Customers fit their own wheels to our rover, so the gearmotor's plain shaft needs a standard 12 mm wheel hex. 1,500 a year.

All distances are from the gearbox's front face. The shaft is 6 mm in diameter and ends at 20.5. It has a flat 2.5 mm from its axis, from 8 mm to the end. Screw heads round the shaft stand out to 4.6. The wheel's web must seat at 32; its hex socket is 5.5 mm deep and points back toward the motor. An M4 × 12 screw with a washer, 3.2 mm of stack in all, holds the wheel on. The wheel's barrel leaves a 52 mm bore round this piece.

It passes 2.9 N m when the motor stalls, in both directions, and carries up to 67 N across the shaft. Wheels come off often, the adaptor hardly ever.

The piece reaches from 11 to 32 mm: clear of the screw heads by 6.4 mm, gripping 9.5 mm of shaft, and ending where the web must seat. The hex is 6 mm long against a 5.5 mm socket, so the wheel seats on the end face and not on the shoulder.

The weak point of such hubs is the lock on the shaft. The flat is 3.3 mm wide. An M4 set screw's point is narrower than that, an M5's wider, so I use M5: it covers the flat edge to edge. At stall it holds 2,900 / 1.66 = 1.75 kN at that edge. The 15 mm body gives its thread 4.5 mm of wall, and a 5 mm screw ends flush.

The bore is 11 mm deep. The wheel screw reaches 8.8 mm into its M4 thread and stops 1.2 mm short of the bore.

It is turned and reamed from 6061-T6 bar, so bore and end face run true; then the hexagon is milled and the cross hole drilled.

The part in FreeCAD (millimetres):

```python
"""Hex adaptor. Z = 0 is its motor end, 11 mm from the gearbox's front face; +Z points to the wheel."""

import math

import FreeCAD as App
import Part
from FreeCAD import Vector

SHAFT_D = 6.0
ADAPTOR_D = 15.0
ADAPTOR_L = 21.0
HEX_AF = 12.0
HEX_L = 6.0
ADAPTOR_BORE = 11.0
SET_SCREW_D = 5.0
SET_SCREW_AT = 5.0


def hexagon(across_flats, z):
    radius = across_flats / 2 / math.cos(math.radians(30))
    points = [Vector(radius * math.cos(math.radians(60 * i)), radius * math.sin(math.radians(60 * i)), z) for i in range(6)]
    return Part.Face(Part.makePolygon(points + points[:1]))


hub = ADAPTOR_L - HEX_L
adaptor = Part.makeCylinder(ADAPTOR_D / 2, hub)
adaptor = adaptor.makeChamfer(1, [e for e in adaptor.Edges if e.CenterOfMass.z < 0.001])

# The hexagon's corners are turned down by 0.9 in height over 1.5 in radius
hex_end = hexagon(HEX_AF, hub).extrude(Vector(0, 0, HEX_L))
slope = (ADAPTOR_D - HEX_AF) / 2 / 0.9
hex_end = hex_end.common(Part.makeCone(HEX_AF / 2 + HEX_L * slope, HEX_AF / 2, HEX_L, Vector(0, 0, hub)))
adaptor = adaptor.fuse(hex_end).removeSplitter()

adaptor = adaptor.cut(Part.makeCylinder(2, ADAPTOR_L))  # tapped M4 for the wheel screw

bore = Part.makeCone(SHAFT_D / 2 + 0.3, SHAFT_D / 2, 0.3)
bore = bore.fuse(Part.makeCylinder(SHAFT_D / 2, ADAPTOR_BORE - 0.6 - 0.3, Vector(0, 0, 0.3)))
bore = bore.fuse(Part.makeCylinder(SHAFT_D / 2 - 0.1, 0.6, Vector(0, 0, ADAPTOR_BORE - 0.6)))
adaptor = adaptor.cut(bore)

set_screw = Part.makeCylinder(SET_SCREW_D / 2, ADAPTOR_D / 2, Vector(ADAPTOR_D / 2, 0, SET_SCREW_AT), Vector(-1, 0, 0))
adaptor = adaptor.cut(set_screw)  # tapped M5 for the set screw

result = adaptor.removeSplitter()
Part.show(result)
```
